A 240 g camera gimbal hangs from the nose of a quadcopter on four rubber dampers, and this part joins the two. The gimbal's round housing has a 35 mm tail behind a 46 mm shoulder, with four M2 tapped holes in the shoulder on a 40.5 mm circle, one of them level with the centre. The dampers have M3 tapped holes at 48 mm across and 45 mm up, about the same centre. Everything sits in a recess 66 mm wide that reaches 29 mm above the centre and 30 mm below it, and has to swing there without touching. It is exposed to rain. 120 are made a year.

All the holes lie in one plane, so a flat plate does the job: 5052 sheet, laser cut, tumbled and anodised against rain.

The tail passes a 35.3 mm hole, which centres the housing, and the shoulder lies on the plate. Four 2.3 mm holes take the M2 screws; the strip between them and the big hole is 1.45 mm wide, and the shoulder backs it. Damper holes are 3.4 mm.

The outline is 56 x 52 mm with 4 mm corners. It leaves 1.8 mm of metal outside the damper holes at the narrowest place. In the recess 5 mm stays free at each side, 3 mm above and 4 mm below for the dampers' swing. At 2 mm thick the plate weighs 10 g.

The part in build123d (millimetres):

```python
"""Gimbal plate."""

import math
from build123d import *

HOUSING_TAIL_D = 35
HOUSING_PCD = 40.5
GIMBAL_PLATE, GIMBAL_DAMPERS = (56, 52, 2), (48, 45)


def corners(size, y=0):
    return [(i * size[0] / 2, y + j * size[1] / 2) for i in (-1, 1) for j in (-1, 1)]


def circle_of(pcd, count, start=90):
    return [(pcd / 2 * math.cos(math.radians(start + 360 * k / count)), pcd / 2 * math.sin(math.radians(start + 360 * k / count))) for k in range(count)]


CUT = Mode.SUBTRACT

with BuildPart() as plate:
    with BuildSketch():
        RectangleRounded(*GIMBAL_PLATE[:2], 4)
        Circle(HOUSING_TAIL_D / 2 + 0.15, mode=CUT)
        with Locations(*circle_of(HOUSING_PCD, 4, 0)):
            Circle(1.15, mode=CUT)
        with Locations(*corners(GIMBAL_DAMPERS)):
            Circle(1.7, mode=CUT)
    extrude(amount=GIMBAL_PLATE[2])

result = plate.part
```
